A steel crush bar stops a robot's shoulder at the ends of its travel. Towards both ends its top is full of open 11 mm holes, which must stay free of rain and grit, or the bar won't fold as reckoned. Please design the cover for that top face.

Datum is the shoulder axis. The bar is a piece of a ring: mean radius 287 mm, 44 mm wide, 96° long, with 2 mm corners. Two M16 cap screws with 24 mm heads stand on it at the mean radius, 7.5° either side of the middle. Two dowels end flush with the face. The first crush holes lie at the mean radius, 11.3° either side of the middle.

The bar is 25 mm thick and lies below the shoulder axis, which is level. Along its two curved edges are 28 half holes that open sideways. A lip on the housing stands 1 mm off the outer edge.

A moving dog strikes the bar's ends. The cover must not touch the dog first, nor stiffen the bar. It is replaced with the bar after a blow. Forty are needed a year.

The cover only has to shut the holes and must give way with the bar, so I use 1 mm black ABS sheet, glued on. It breaks or peels when the cells fold and adds next to nothing to their force. Laser cutting suits a flat curved strip at this volume.

It follows the bar's full 44 mm width and its 2 mm corners, but it is 95.6° long. That leaves each end 287 mm × 0.2° = 1 mm short, so the dog meets steel first. Two 25 mm holes clear the screw heads by 0.5 mm all round, and the screws can be checked without lifting the cover. The flush dowels need no holes and stay covered.

A flat cover shuts the holes only from the top. Alone it would leave the 28 half holes open at the bar's edges, and the inner ones face up and catch rain. So before the bar is bolted on, both curved edges get 0.2 mm adhesive PE tape, 30 mm wide, flush with the bar's underside and as long as the cover. It fits the 1 mm gap at the lip and is too thin to stiffen the bar. Once the cover is on, the 30 − 25 − 1 = 4 mm left over is folded onto it and closes the seam.

The screw holes can't be bigger. At 26 mm their edges would lie 18.9 − 13 − 5.5 = 0.4 mm from the nearest crush holes, and the cover could shift by 1 mm round the heads and bare them. At 25 mm, 18.9 − 12.5 − 5.5 = 0.9 mm is left to glue. The cover is glued on after the screws are in, centred on their heads and flush with the bar's curved edges. If it still sits 0.5 mm off, against a head, 0.4 mm is left to glue and its end stays 0.5 mm short of the bar's.

The model, in build123d:

```python
"""Buffer cover."""

from build123d import *

def clusters(middles, count, pcd, pitch):
    return [Rot(0, 0, middle + (k - (count - 1) / 2) * pitch) * Pos(pcd / 2, 0) for middle in middles for k in range(count)]


BUFFER_W = 44
CELL_COVER_T = 1
BUFFER_R = 287
BUFFER_MIDDLE = -69
BUFFER_ARC = 96
BUFFER_SCREWS, BUFFER_DOWELS = (clusters([BUFFER_MIDDLE], 2, 2 * BUFFER_R, pitch) for pitch in (15, 5))


def sector(radius, width, middle, arc, corner=0):
    """A piece of a ring, with radial ends."""
    point = lambda side, end: Vector(radius + side * width / 2, 0).rotate(Axis.Z, middle + end * arc / 2)
    with BuildSketch() as sketch:
        with BuildLine():
            for s in (1, -1):
                ThreePointArc(point(s, -s), point(s, 0), point(s, s))
                Line(point(s, s), point(-s, s))
        make_face()
        if corner:
            fillet(sketch.vertices(), corner)
    return sketch.face()


face = sector(BUFFER_R, BUFFER_W, BUFFER_MIDDLE, BUFFER_ARC - 0.4, 2)
screws = BUFFER_SCREWS
head = 25  # glued on after the screws, centred on their heads

with BuildPart() as part:
    extrude(face, CELL_COVER_T, (0, 0, 1))
    with Locations(*screws):
        Hole(head / 2)

result = part.part
```
